Above a vacuum oven's chamber, one pipe comes up and has to serve the vacuum valve, a gauge and a relief valve. Please design the piece that joins them. It stands on the pipe, and sees vacuum, nitrogen and solvent vapour.

Datum: the pipe's axis, at the seat of its coupling; x forward, y right, z up.

- Chamber pipe: M16 x 1.5 coupling from below, at z 0.
- Vacuum valve: M16 x 1.5, facing -y, z 28, seat at y -17.
- Gauge: M10 x 1, facing -x, z 60, seat at x -17.
- Relief outlet: M10 x 1, facing -x, z 82, seat at x -17.
- Relief valve, on top: poppet 17.5 across with a soft O-ring, 11 x 1.5; it seats at z 75 and lifts 2. Its M20 x 1 cap seals on a copper ring at z 97 and reaches 7 down.

Couplings screw in 9.5 (M16) and 7 (M10). Pipe bore is 9. The housing's cover is at z 111. 400 a year.

Five connections within 100 mm would take a chain of tees, each joint a possible leak. One block of 316L, 35 x 35 x 97, replaces them. It is milled, because the ports face four ways.

A 9 mm bore runs up the middle, equal to the pipe's, so the block doesn't throttle the pump. The side ports are drilled into it. Their seats are spot-faced 0.5 mm deep, which gives each copper ring a clean, square face.

The relief valve sits in the block itself. A 19 mm bore, 22 deep from the top, ends on a flat floor round the central hole. That floor is the valve's seat, and is lapped, since a soft ring under a light spring won't close on tool marks. The 19 mm bore leaves 0.75 mm round the poppet for gas to escape. The outlet port enters this bore above the seat, and the gauge port lies below it, so the gauge always reads the chamber.

CAD program (FreeCAD, mm):

```python
"""Manifold."""

import math
import FreeCAD as App
import Part
from FreeCAD import Vector

KNOB_Z = 516
GAUGE_Z = 548
MANIFOLD_W, MANIFOLD_Z, MANIFOLD_L, MANIFOLD_BORE, SPOT_FACE = 35, 488, 97, 9, 0.5
RELIEF_BORE = 19
RELIEF_DEPTH = 22
RELIEF_THREAD = 20
CAP_IN = 7
BIG = {"stud": 16, "pitch": 1.5, "tap": 12, "seat": 22}
SMALL = {"stud": 10, "pitch": 1, "tap": 8.5, "seat": 16}
INLET_Z = 570
FORE, AFT, LEFT, DOWN = (1, 0, 0), (-1, 0, 0), (0, -1, 0), (0, 0, -1)


def facing(way, x, y, z):
    """A frame at x, y, z whose z axis points that way; on an upright face its y axis points up."""
    across = Vector(*{AFT: LEFT, LEFT: FORE, DOWN: FORE}[way])
    out = Vector(*way)
    return App.Placement(Vector(x, y, z), App.Rotation(across, out.cross(across), out, "ZXY"))


def blind_hole(d, deep):
    """Drilled down from z = 0, with the drill's point."""
    point = d / 2 / math.tan(math.radians(59))
    hole = Part.makeCylinder(d / 2, deep, Vector(0, 0, -deep))
    return hole.fuse(Part.makeCone(0, d / 2, point, Vector(0, 0, -deep - point)))


def tapped_hole(d, pitch, deep):
    """A blind thread down from z = 0; its core hole goes two pitches further."""
    hole = blind_hole(d - pitch, deep + 2 * pitch)
    return hole.fuse(Part.makeCylinder(d / 2, deep, Vector(0, 0, -deep)))


riser = facing(DOWN, 0, 0, 0)
valve = facing(LEFT, 0, -MANIFOLD_W / 2 + SPOT_FACE, KNOB_Z - MANIFOLD_Z)
gauge = facing(AFT, -MANIFOLD_W / 2 + SPOT_FACE, 0, GAUGE_Z - MANIFOLD_Z)  # to the gauge
vent = facing(AFT, -MANIFOLD_W / 2 + SPOT_FACE, 0, INLET_Z - MANIFOLD_Z)  # from the relief valve

block = Part.makeBox(MANIFOLD_W, MANIFOLD_W, MANIFOLD_L, Vector(-MANIFOLD_W / 2, -MANIFOLD_W / 2, 0))
block = block.cut(Part.makeCylinder(MANIFOLD_BORE / 2, MANIFOLD_L + 2, Vector(0, 0, -1)))
block = block.cut(tapped_hole(BIG["stud"], BIG["pitch"], BIG["tap"]).transformed(riser.toMatrix()))
for port, size in ((valve, BIG), (gauge, SMALL), (vent, SMALL)):
    seat = Part.makeCylinder(size["seat"] / 2, SPOT_FACE)
    thread = Part.makeCylinder(size["stud"] / 2, size["tap"], Vector(0, 0, -size["tap"]))
    core = blind_hole(size["stud"] - size["pitch"], MANIFOLD_W / 2)
    for tool in (seat, thread, core):
        block = block.cut(tool.transformed(port.toMatrix()))

# M20 x 1; the lapped floor is the relief valve's seat
relief = Part.makeCylinder(RELIEF_BORE / 2, RELIEF_DEPTH, Vector(0, 0, MANIFOLD_L - RELIEF_DEPTH))
relief = relief.fuse(Part.makeCylinder(RELIEF_THREAD / 2, CAP_IN + 2, Vector(0, 0, MANIFOLD_L - CAP_IN - 2)))
block = block.cut(relief)

result = block.removeSplitter()
Part.show(result)
```
